Universal joints turn a robot's gripper through a leaning shaft, and this part is one half of a joint. All distances count from the joint's centre. It holds a plastic block, 26 mm square and 16 mm thick, on two pins of 8 × 16 mm in line. The opposite half stands crosswise, leans up to 40°, and sweeps a radius of 21.5 mm. A 14 mm shaft comes in to 23 mm, or to 26 mm at the drive, and is locked by a 4 × 20 mm cross pin at 30 mm. In one of the four places the hub also runs in a 20 mm lip seal, from 33.5 to 37.5 mm, and stands on a bearing ring at 40 mm. Torque is 5 Nm rated and 10 Nm at peak, over food, washed daily. Make 160 a year.

Hub, seal face and shaft bore must share one axis, so the fork starts on the lathe: stainless 304, 40 mm in diameter, reamed to 14 mm. The mill then cuts the slot and the ears' sides, and both pin bores are reamed.

- The slot is 26.3 mm wide, 0.3 mm over the block. Its floor lies 22 mm from the joint's centre, just past the 21.5 mm that the opposite half sweeps.
- The ears are 16 mm wide, which leaves 4 mm beside each 8 mm bore, and their tips are rounded.
- A 5 mm disc joins the ears to the hub.
- The hub is 20 mm in diameter to suit the seal, and ends at 40 mm. Its wall is 3 mm: at a lean of 40° the peak of 10 Nm becomes up to 10 / cos 40° = 13 Nm in the leaning shaft, and the cross pin presses on the wall with 13,000 / 17 / (4 × 3) = 64 MPa, about a third of 304's yield strength.

All four are alike, so the seal's diameter serves everywhere.

The model, in build123d:

```python
"""Fork. The trunnions lie on X, and the hub points along -Z."""

from math import radians, sin, tan
from build123d import *

WRIST_SEAL = (20, 28, 4)
SHAFT_D, FORK_D, FORK_L, FORK_SLOT, FORK_BASE, FORK_NECK, EAR_W, CROSS_PIN_AT = 14, 40, 40, 22, 5, WRIST_SEAL[0], 16, 30
BLOCK_W = 26
BLOCK_PLAY = 0.3
TRUNNION_D = 8
CROSS_PIN_D = 4
EAR_R = 6
UP = (Align.CENTER, Align.CENTER, Align.MIN)
X, Y, Z = Vector(1, 0, 0), Vector(0, 1, 0), Vector(0, 0, 1)


def at(origin, z=Z, x=None):
    """The place whose Z axis points along z."""
    z = Vector(z).normalized()
    return Plane(origin, x or (X if abs(z.X) < 0.9 else Y), z).location


def rounded_wire(points):
    """A closed wire through corners (x, y) or (x, y, radius)."""
    spots, ends = [Vector(*p[:2]) for p in points], []
    for k, corner in enumerate(spots):
        radius = points[k][2] if len(points[k]) > 2 else 0
        back, on = (spots[k - 1] - corner).normalized(), (spots[(k + 1) % len(spots)] - corner).normalized()
        half = radians(back.get_angle(on)) / 2
        crown = corner + (back + on).normalized() * (radius / sin(half) - radius) if radius else None
        ends.append((corner + back * (radius / tan(half)), crown, corner + on * (radius / tan(half))))
    edges = []
    for (start, crown, end), (after, _, _) in zip(ends, ends[1:] + ends[:1]):
        edges += [Edge.make_three_point_arc(start, crown, end)] if crown is not None else []
        edges += [Edge.make_line(end, after)] if (after - end).length > 1e-6 else []
    return Wire(edges)


def outline(*points):
    """A sketch through corners (x, y) or (x, y, radius), facing +Z."""
    area = sum(a[0] * b[1] - a[1] * b[0] for a, b in zip(points, points[1:] + points[:1]))
    return Face(rounded_wire(points if area > 0 else points[::-1]))


def half_section(*points):
    """The section (radius, z) of a round piece, to revolve about Z."""
    return Plane.XZ * outline(*points)


def turned(*points):
    """A round piece from its section (radius, z)."""
    with BuildPart() as piece:
        revolve(half_section(*points), Axis.Z)
    return piece.part


def cross_hole(z, d=CROSS_PIN_D):
    """A pin's hole right across the fork, along X: the cross pin's, unless d says otherwise."""
    with Locations(at((0, 0, z), X)):
        Cylinder(d / 2, 2 * FORK_D, mode=Mode.SUBTRACT)


def make_fork_blank():
    r, bore, neck, base = FORK_D / 2, SHAFT_D / 2, FORK_NECK / 2, -FORK_SLOT - FORK_BASE
    return turned((bore + 0.5, -FORK_L), (neck - 0.5, -FORK_L), (neck, 0.5 - FORK_L), (neck, base, 0.8), (r - 1, base), (r, base + 1), (r, EAR_W / 2), (bore, EAR_W / 2), (bore, 0.5 - FORK_L))


ear, tip = EAR_W / 2, EAR_W / 2
with BuildPart() as piece:
    add(make_fork_blank())
    extrude(Plane.YZ * outline((-FORK_D, -FORK_L), (FORK_D, -FORK_L), (FORK_D, -FORK_SLOT), (ear, -FORK_SLOT), (ear, tip, EAR_R), (-ear, tip, EAR_R), (-ear, -FORK_SLOT), (-FORK_D, -FORK_SLOT)), FORK_D, both=True, mode=Mode.INTERSECT)
    with Locations((0, 0, -FORK_SLOT)):
        Box(BLOCK_W + BLOCK_PLAY, FORK_D, FORK_L, align=UP, mode=Mode.SUBTRACT)
    cross_hole(0, TRUNNION_D)
    cross_hole(-CROSS_PIN_AT)

result = piece.part
```
